Covers a mower's generator between engine and electrical box. Datum: deck top on the centreline, level with the front fixing bolts; x left, y rearward, z up.

- Deck threads: M8 at x ±249, y 0 and 119.
- Generator: 130 across, 140 high, axis y 51, sliding −15/+25 on a plate 230 wide. It gives off heat.
- Box at y 141: fan, plugs and air filters on its wall reach x ±170 and must stay open. An antenna runs forward at x 52, z 241.
- Engine's starter handle ends at x −86, y −38, z about 250; leave room for a hand.
- Throttle lever on the left side: M6 at y 103, z 247, and a 6 mm peg 22 below.
- Wheel-motor leads, 8 mm, enter both sides at y 97, z 72. The hood must lift off without unplugging them. Rubber edge trim, 0.8 thick, keeps them off the sheet's cut edge.
- Throttle cable, 5 mm, enters left at y 17, z 30.
- Tyres at x ±315. Outdoors.
- 400 yearly.

It is one sheet of 1.5 mm DC01, laser-cut and folded: top, two sides, and feet turned outward to the deck's bolts. It measures 452 wide above the feet, 163 long and 262 high, and ends 1 mm short of the box.

Front and rear stay open for the fan's air, the plugs and the antenna. Lips along the sides' edges stiffen them. The rear lips stop at x ±174, just clear of the filters. The front ones stop at ±140, so the generator's plate slides between them.

Each side has five upright vents. The last is 12 wide and runs out through the foot, so the hood lifts straight off the motor lead. The throttle cable uses the first.

A notch 18 deep in the top's front edge widens the gap behind the starter handle from about 15 to 33. The foot holes are 10 for M8, to take up folding error. Red powder coat finishes it.

CAD program (CadQuery, mm):

```python
"""Hood. Its origin is on the deck's top at the hood's front edge, 23 mm ahead of the front bolts; x left, y rearward, z up. HOOD_Y is that edge's place on the mower."""

from math import cos, radians, sin
import cadquery as cq

SHEET = 1.5
CLEAR = {3: 3.4, 4: 4.5, 5: 5.5, 6: 6.6, 8: 9}
SIDES = (1, -1)  # left, right
HOOD_Y, HOOD_L, HOOD_W, HOOD_H, HOOD_FOOT, HOOD_FRONT_LIP, HOOD_REAR_LIP = 110, 163, 452, 262, 40, 86, 52
NOTCH_MOUTH, NOTCH_BACK, NOTCH_DEPTH = 274, 230, 18
HOOD_BOLT_X, HOOD_BOLT_Y = 249, (23, 142)
VENTS = 5
VENT_PITCH = 20
VENT_W = 9
VENT_L = 70
VENT_AT = (80, 52)
LEAD_SLOT_W = 12  # the last vent runs out through the foot, so that the hood lifts off the rear motor's lead
THROTTLE_AT = (126, 247)
THROTTLE_PEG = 22


def polar(radius, angle):
    return radius * cos(radians(angle)), radius * sin(radians(angle))


def edge_flange(middle, out, turn, width, straight, t):
    """Folds a flange from a sheet's edge. middle lies on the outside face, where the sheet runs toward out and bends toward turn."""
    plane = cq.Plane(origin=middle, xDir=out, normal=cq.Vector(out).cross(cq.Vector(turn)))
    outside, inside = polar(2 * t, -45), polar(t, -45)
    return (
        cq.Workplane(plane)
        .moveTo(0, 0)
        .threePointArc((outside[0], 2 * t + outside[1]), (2 * t, 2 * t))
        .lineTo(2 * t, 2 * t + straight)
        .lineTo(t, 2 * t + straight)
        .lineTo(t, 2 * t)
        .threePointArc((inside[0], 2 * t + inside[1]), (0, t))
        .close()
        .extrude(width / 2, both=True)
    )


HOOD_HOLES = [(side * HOOD_BOLT_X, y) for side in SIDES for y in HOOD_BOLT_Y]
LAST_VENT_Y = HOOD_Y + VENT_AT[0] + (VENTS - 1) * VENT_PITCH / 2

bend, x = 2 * SHEET, HOOD_W / 2
hood = (
    cq.Workplane("XY")
    .workplane(offset=HOOD_H)
    .polyline([
        (-x + bend, 0),
        (-NOTCH_MOUTH / 2, 0),
        (-NOTCH_BACK / 2, NOTCH_DEPTH),
        (NOTCH_BACK / 2, NOTCH_DEPTH),
        (NOTCH_MOUTH / 2, 0),
        (x - bend, 0),
        (x - bend, HOOD_L),
        (-x + bend, HOOD_L),
    ])
    .close()
    .extrude(-SHEET)
)
for side in SIDES:
    hood = hood.union(edge_flange((side * (x - bend), HOOD_L / 2, HOOD_H), (side, 0, 0), (0, 0, -1), HOOD_L - 2 * bend, HOOD_H - 2 * bend, SHEET))
    hood = hood.union(edge_flange((side * (x - SHEET), HOOD_L / 2, bend), (0, 0, -1), (side, 0, 0), HOOD_L - 2 * bend, HOOD_FOOT - SHEET, SHEET))
    for y, way, lip in ((bend, -1, HOOD_FRONT_LIP), (HOOD_L - bend, 1, HOOD_REAR_LIP)):
        hood = hood.union(edge_flange((side * x, y, HOOD_H / 2), (0, way, 0), (-side, 0, 0), HOOD_H - 2 * bend, lip - bend, SHEET))

vents = (
    cq.Workplane("YZ")
    .pushPoints([(LAST_VENT_Y - HOOD_Y - i * VENT_PITCH, VENT_AT[1]) for i in range(1, VENTS)])
    .slot2D(VENT_L, VENT_W, 90)
    .extrude(x + HOOD_FOOT, both=True)
)
lead_slot = (
    cq.Workplane("YZ")
    .center(LAST_VENT_Y - HOOD_Y, 0)
    .slot2D(2 * VENT_AT[1] + VENT_L, LEAD_SLOT_W, 90)
    .extrude(x + HOOD_FOOT, both=True)
)
bolt_holes = cq.Workplane("XY").pushPoints(HOOD_HOLES).circle((CLEAR[8] + 1) / 2).extrude(SHEET)
throttle_holes = (
    cq.Workplane("YZ", origin=(x, 0, 0))
    .pushPoints([THROTTLE_AT, (THROTTLE_AT[0], THROTTLE_AT[1] - THROTTLE_PEG)])
    .circle(CLEAR[6] / 2)
    .extrude(-SHEET)
)
hood = hood.cut(vents).cut(lead_slot).cut(bolt_holes).cut(throttle_holes)

result = hood
```
